This plate joins a lifting carriage to its guide rollers and lift chain. Datums are the mast's middle plane and the lower side rollers' height. Side rollers with M8 studs sit 74.8 and 126.2 mm left, at 0 and 437 mm. Two upright bars for the main rollers are joined to its front, 80 to 88 mm out on each side, from 30 to 407 mm, and a 5 mm chain arm in the middle from 320 to 424 mm. The carriage bolts to its rear with M8 screws 66 mm out at 85 and 285 mm. A rope arrester, 80 mm across and 32 mm wide, passes through, centred 36 mm right at 185 mm, with M8 screws 60 mm above and below. Cables need a 40 mm hole 43 mm left at 420 mm, and a bracket below it. A 17 kg film roll hangs 310 mm left. Make 300 a year.

All rollers take their position from this plate, so it is one flat piece of 8 mm S235 with every hole laser-cut in the same setting. Bars, arm and bracket are welded to its front.

The film roll twists the carriage with 17 × 9.81 × 0.31 = 52 N m. Over the 437 mm between the side rollers that is about 120 N, which is light for 8 mm plate; the thickness gives the M8 studs and screws their hold.

The plate is 480 mm high and 188 mm wide. Only at the top and bottom does it reach further left, in two ears that carry the outer side rollers; between them the edge steps back. Four windows take out weight. One of them, 38 × 90 mm, lets the arrester through with 3 mm free on each side.

CAD program (FreeCAD, mm):

```python
"""Slide plate. The mast's middle plane is y = 0, with left toward -y; the lower side rollers' height is z = 135; the front face is x = 0."""

import math

import FreeCAD as App
import Part
from FreeCAD import Vector

SIDES = (-1, 1)  # left, right
PLATE = 8
LARGE_GROMMET = 40
LOOP_Y = -43
RAIL_EDGE_Y = 90
RAIL_Y = 111
SLIDE_Y = 94
SLIDE_Z = (115, 595)
ROLLER_D = 30
ROLLER_STUD = 8
SIDE_ROLLER_Z = (135, 572)
SIDE_ROLLER_Y = (ROLLER_D / 2 + 0.2 - RAIL_EDGE_Y, -ROLLER_D / 2 - 0.2 - RAIL_Y)
CARRIAGE_BOLTS, CARRIAGE_CABLE_HOLE = [(66 * s, z) for s in SIDES for z in (220, 420)], (LOOP_Y, 555)
ARRESTER_AT = (36, 320)
ARRESTER_FEET = (-60, 60)
CARRIAGE_WINDOWS = [(-66, 2, 245, 395, 15), (17, 55, 275, 365, 4), (-45, 60, 135, 200, 15), (18, 64, 445, 575, 15)]


def shape(corners):
    """A face in the plane x = 0 from rounded corners (y, z, radius)."""
    points = [Vector(0, y, z) for y, z, radius in corners]
    arcs = []
    for i, (y, z, radius) in enumerate(corners):
        corner = points[i]
        back = (points[i - 1] - corner).normalize()
        ahead = (points[(i + 1) % len(points)] - corner).normalize()
        half = back.getAngle(ahead) / 2
        setback = radius / math.tan(half)
        middle = corner + (back + ahead).normalize() * (radius / math.sin(half) - radius)
        arcs.append((corner + back * setback, middle, corner + ahead * setback))
    edges = []
    for i, (start, middle, end) in enumerate(arcs):
        edges.append(Part.LineSegment(arcs[i - 1][2], start).toShape())
        edges.append(Part.Arc(start, middle, end).toShape())
    return Part.Face(Part.Wire(edges))


def outline(corners):
    return shape(corners).extrude(Vector(PLATE, 0, 0))


def oblong(u0, u1, v0, v1, radius):
    return [(u0, v0, radius), (u1, v0, radius), (u1, v1, radius), (u0, v1, radius)]


def holes(d, spots):
    return [Part.makeCylinder(d / 2, PLATE, Vector(0, y, z), Vector(1, 0, 0)) for y, z in spots]


ARRESTER_SCREWS = [(ARRESTER_AT[0], ARRESTER_AT[1] + z) for z in ARRESTER_FEET]


def carriage_windows():
    return [outline(oblong(*window)) for window in CARRIAGE_WINDOWS]


(foot, top), ear = SLIDE_Z, SIDE_ROLLER_Y[1] - 14
slide = outline([(SLIDE_Y, foot, 8), (SLIDE_Y, top, 8), (ear, top, 14), (ear, top - 42, 14), (-SLIDE_Y, top - 60, 10), (-SLIDE_Y, foot + 60, 10), (ear, foot + 42, 14), (ear, foot, 14)])
cuts = holes(ROLLER_STUD, [(y, z) for y in SIDE_ROLLER_Y for z in SIDE_ROLLER_Z])
cuts += holes(8, CARRIAGE_BOLTS + ARRESTER_SCREWS)
cuts += holes(LARGE_GROMMET, [CARRIAGE_CABLE_HOLE])
cuts += carriage_windows()

result = slide.cut(cuts)
Part.show(result)
```
